We need the accent panel for a pool robot's blue shell: the piece that changes colour from brand to brand. It should read as a shape of its own from the pool's edge.

Datum: robot centre, floor level; x across, y along travel, z up.
- The shell's skin is a barrel lying along x: radius 175 about y 0, z 66, shrinking by 6 (x/135)².
- The recess is 1 mm deep, but runs out to nothing near (±62, 112), where the shell's flank cuts the barrel off. Its corners are (±94.3, 60.7), (±101.3, 71.8) and (±88.3, 89); from there a curve runs through (±62.2, 111.7) to (0, 118.3).
- Two wells at (±55, 86), 8.4 mm wide at their floors at z 203. Each floor is 3 mm thick with a 3.9 mm hole, reached from below.

No load beyond handling. Chlorinated water and full sun. 20,000 a year.

Sun and chlorine point to ASA, coloured right through, and the colour changes call for a small moulding of its own. The panel is meant to keep 0.3 mm inside the recess's edge. As drawn it does so front and back, but along the slanted ends, from (±101, 72) to (±88, 89), the gap is only 0.13 to 0.2 mm, which the spread of two mouldings this long can close. Those ends must come in by 0.1 to 0.17 mm, to an even 0.3 mm, before the mould is cut. It is 2 mm thick in a 1 mm recess, so its rim stands 1 mm proud and gives a clear outline. Near (±62, 112), where the recess runs out, about the full 2 mm shows.

A flush panel would show only as a patch of colour. I add a raised field that starts at y 64 and climbs at 8° to the skin, with bevelled ends and front. It is hollow underneath, so the wall stays at 2 mm and a thick block cannot sink.

Two 8 mm bosses reach down the wells to z 203 and take 3.5 mm thread-forming screws from below, so no screw shows. The bosses widen upward by 0.6° a side and leave the mould with the underside.

The part in CadQuery (millimetres):

```python
"""Trim panel."""

import math
import cadquery as cq

PIN_DRAFT = 0.6
MID_BOSS_D = 8
MID_PILOT_D = 2.8
RIM_Z = 146
SHELL_X = 181
CROWN_R, CROWN_TOP, CROWN_X, CROWN_DROP = 175, 241, 135, 6
TRIM_CORNERS = [(94, 61), (101, 72), (88, 89)]
TRIM_CURVE = [(78, 103), (62, 111.5), (33, 116.5), (0, 118)]
TRIM_T = 2
TRIM_SUNK = 1
PLATEAU_Y, PLATEAU_RISE, PLATEAU_LEAN = 64, 8, 26  # the panel's raised field: where it starts, its angle to the panel, and the panel's own
PLATEAU = {-9: [(136, -12), (96, 38), (0, 62)], 6: [(83, -12), (48, 21), (0, 27)]}  # height: its bevelled outline, along x and down the panel
TRIM_SCREW_X, TRIM_SCREW_Y, TRIM_SCREW_Z = 55, 86, 203


def slope(degrees):
    return math.tan(math.radians(degrees))


def peg(d, z0, z1, draft, at):
    """A round body or hole: d across at z0, narrowing by its draft toward z1."""
    high = z1 - z0
    return cq.Workplane(obj=cq.Solid.makeCone(d / 2, d / 2 - high * slope(draft), high, cq.Vector(*at, z0), cq.Vector(0, 0, 1)))


def pilot(d, mouth, end, at):
    """The drafted hole for a thread-forming screw."""
    return peg(d + 0.15, mouth, end, PIN_DRAFT, at)


def both(points):
    """Points and their mirror images across the first axis' zero."""
    return points + [(-a, b) for a, b in points[::-1] if a]


def crown(inward):
    """The hump's top: a barrel that lies along x."""
    half, rings = SHELL_X - 4, []
    for x in (-half, 0, half):
        r = CROWN_R - inward - CROWN_DROP * (x / CROWN_X) ** 2
        section = cq.Plane(origin=(x, 0, CROWN_TOP - CROWN_R), xDir=(0, 0, -1), normal=(1, 0, 0))
        rings.append(cq.Workplane(section).circle(r).val())
    return cq.Workplane(obj=cq.Solid.makeLoft(rings))


def trim_outline():
    """The trim panel seen from above, as a column."""
    return (
        cq.Workplane("XY", origin=(0, 0, RIM_Z + 20))
        .spline(both(TRIM_CORNERS[-1:] + TRIM_CURVE))
        .polyline([(-x, y) for x, y in TRIM_CORNERS[::-1]] + TRIM_CORNERS)
        .close()
        .extrude(80)
    )


def plateau(inward):
    """The trim panel's raised field, so far under its skin: a wedge with bevelled ends and front."""
    start = (0, PLATEAU_Y, CROWN_TOP - CROWN_R + math.sqrt(CROWN_R**2 - PLATEAU_Y**2))
    on, outlines = cq.Plane(origin=start, xDir=(1, 0, 0), normal=(0, slope(PLATEAU_LEAN), 1)), []
    for high, (back, corner, front) in PLATEAU.items():
        outline = (
            cq.Workplane(on)
            .workplane(offset=high - inward)
            .moveTo(-corner[0], corner[1])
            .lineTo(-back[0], back[1])
            .lineTo(*back)
            .lineTo(*corner)
            .threePointArc(front, (-corner[0], corner[1]))
            .close()
        )
        outlines.append(outline.val())
    top = crown(TRIM_SUNK - TRIM_T + inward).rotate(start, (1, start[1], start[2]), PLATEAU_RISE)
    return top.intersect(cq.Workplane(obj=cq.Solid.makeLoft(outlines, True)))


def trim_body(inward):
    return crown(TRIM_SUNK - TRIM_T + inward).union(plateau(inward))


trim = trim_outline().intersect(trim_body(0)).cut(trim_body(TRIM_T))
boss_limit = trim_body(TRIM_T / 2)
for x in (TRIM_SCREW_X, -TRIM_SCREW_X):
    at = (x, TRIM_SCREW_Y)
    trim = trim.union(peg(MID_BOSS_D, TRIM_SCREW_Z, CROWN_TOP, -PIN_DRAFT, at).intersect(boss_limit))
    trim = trim.cut(pilot(MID_PILOT_D, TRIM_SCREW_Z, TRIM_SCREW_Z + 17, at))

result = trim
```
